Each floor door of our bucket hangs from two pivots on the end walls, and this piece connects the door to both. Two doors per bucket, so 120 a year.

Datum is the pivot axis, with y from the middle. The wall faces are at y = ±89. The pivots are 7.75 mm thick, with 6.5 mm between wall and head. The door is a 2 mm sheet, 186 mm long; its underside lies 49.9 mm from the axis and must be held from below, as the load slides over its top. A band on the walls stands 3 mm proud, no nearer than 33 mm to the axis, and the door swings 34 degrees past it. Rivet heads on the walls stand 2.4 mm proud, the nearest with its edge 10.5 mm from the axis. Feet are fixed under the door at y = ±59 to ±75; below the pivots they stand off it by 3.5 mm, which leaves room for this piece to pass.

Each pivot takes about 40 N, square to the door. The bucket's length varies a little, as it is riveted by hand, and everything gets wet and gritty.

One piece from pivot to pivot keeps both bores in line and lets the thin door lie on a bar. It runs under the door and rises at each end as an arm.

The arm must lie close to the wall at the pivot, yet outside the band and the door's edge lower down. So it cranks outward by 4 mm, between 26 and 30 mm from the axis, just before the band begins. Two bends 4 mm apart in 3.5 mm bar, plus a boss, are not a job for a press brake; I cast it in steel.

The section is 10.5 x 3.5 mm. At the crank, 40 N x 4 mm gives about 8 MPa. The middle of the bar bends more: the door's 80 N, spread over the 185 mm between the pivots, gives 80 x 185 / 8 = 1850 N mm, or about 86 MPa. At y = ±27 the moment is still 1690 N mm, and the 3.2 mm rivet holes leave 7.3 mm of the width, which makes about 113 MPa. Plain cast steel yields at 200 MPa or more, so it holds. The bosses are 17 mm across and 5 mm thick, with 8 mm bores. That leaves 0.75 mm on each face, for the scatter of both the casting and the body. Four rivet holes at y = ±27 and ±81 miss the feet.

The part in CadQuery (millimetres):

```python
"""Door hanger. Runs under the door and rises to its pivots, cranked round the bottom band.

The origin is where the two doors meet, on the door's top face: x runs up the door, z square to it.
The pivot axis is at x = 85.5, z = 47.9.
"""

from math import cos, radians, sin, tan
import cadquery as cq

HALF_L = 89
RIM = 210
V_Z, SLOPE = 6, 23  # point and slope of the door seat
SMALL_RIVET, RIVET_PLAY = 3, 0.2
PLAY, SPAN_PLAY = 0.3, 0.75  # between faces that move; on each face of the castings that span the body
BORE = 8
PIVOT_X = 60
PIVOT_Z = 83.5
LINK_EDGE = 0.8
DOOR_W = 93
DOOR_HALF = 93
DOOR_T = 2
ARM_W, ARM_T, ARM_R, ARM_LEAN, ARM_CRANK, ARM_BOSS_D, ARM_BOSS_T = 10.5, 3.5, 1, 22, (18, 22), 17, 5
HANGER_Y = [54 * (i - 1.5) for i in range(4)]
SMALL_HOLE = SMALL_RIVET + RIVET_PLAY
SIN, COS = (f(radians(SLOPE)) for f in (sin, cos))
PIVOT_S, PIVOT_N = PIVOT_X * COS + (PIVOT_Z - V_Z) * SIN, (PIVOT_Z - V_Z) * COS - PIVOT_X * SIN
ARM_SKEW = tan(radians(SLOPE - ARM_LEAN))
HANGER_S = PIVOT_S - (PIVOT_N + DOOR_T) * ARM_SKEW


def mirrored(half):
    """Points, followed by their mirror images across x = 0."""
    return half + [(-x, *rest) for x, *rest in half[::-1]]


HANGER_RIVETS = [(HANGER_S, y) for y in HANGER_Y]


def band(path, t, r):
    """The edges of a strip bent into a closed loop, with r inside its bends."""
    loop = cq.Wire.makePolygon([cq.Vector(0, y, z) for y, z in path], close=True)
    loop = loop.fillet(r + t / 2, loop.Vertices())
    return [*loop.offset2D(t / 2), *loop.offset2D(-t / 2)]


inside, outside = HALF_L + SPAN_PLAY + PLAY + ARM_T / 2, DOOR_HALF + ARM_R + ARM_T / 2
# The loop closes above the pivots, where the side profile cuts it off
half = [(inside, PIVOT_N + ARM_W), (inside, ARM_CRANK[1]), (outside, ARM_CRANK[0]), (outside, -DOOR_T - ARM_T / 2)]
corners = [(-1, -ARM_W), (1, -ARM_W), (1, PIVOT_N), (-1, PIVOT_N)]

side = (
    cq.Workplane("XZ")
    .polyline([(PIVOT_S + (n - PIVOT_N) * ARM_SKEW + s * ARM_W / 2, n) for s, n in corners])
    .close()
    .extrude(RIM, both=True)
)
boss = (
    cq.Workplane("XZ", origin=(PIVOT_S, -(HALF_L + SPAN_PLAY), PIVOT_N))
    .circle(ARM_BOSS_D / 2)
    .extrude(ARM_BOSS_T)
)
bores = cq.Workplane("XZ", origin=(PIVOT_S, 0, PIVOT_N)).circle(BORE / 2).extrude(RIM, both=True)
rivets = cq.Workplane("XY").pushPoints(HANGER_RIVETS).circle(SMALL_HOLE / 2).extrude(2 * ARM_T, both=True)

hanger = (
    cq.Workplane("YZ")
    .newObject(band(mirrored(half), ARM_T, ARM_R))
    .toPending()
    .extrude(DOOR_W)
    .intersect(side)
)
# Long edges of the strip, without its ends inside the bosses
hanger = hanger.faces(">X or <X").edges("not >Z").fillet(LINK_EDGE)
hanger = hanger.union(boss).union(boss.mirror("XZ")).cut(bores).cut(rivets)

result = hanger
```
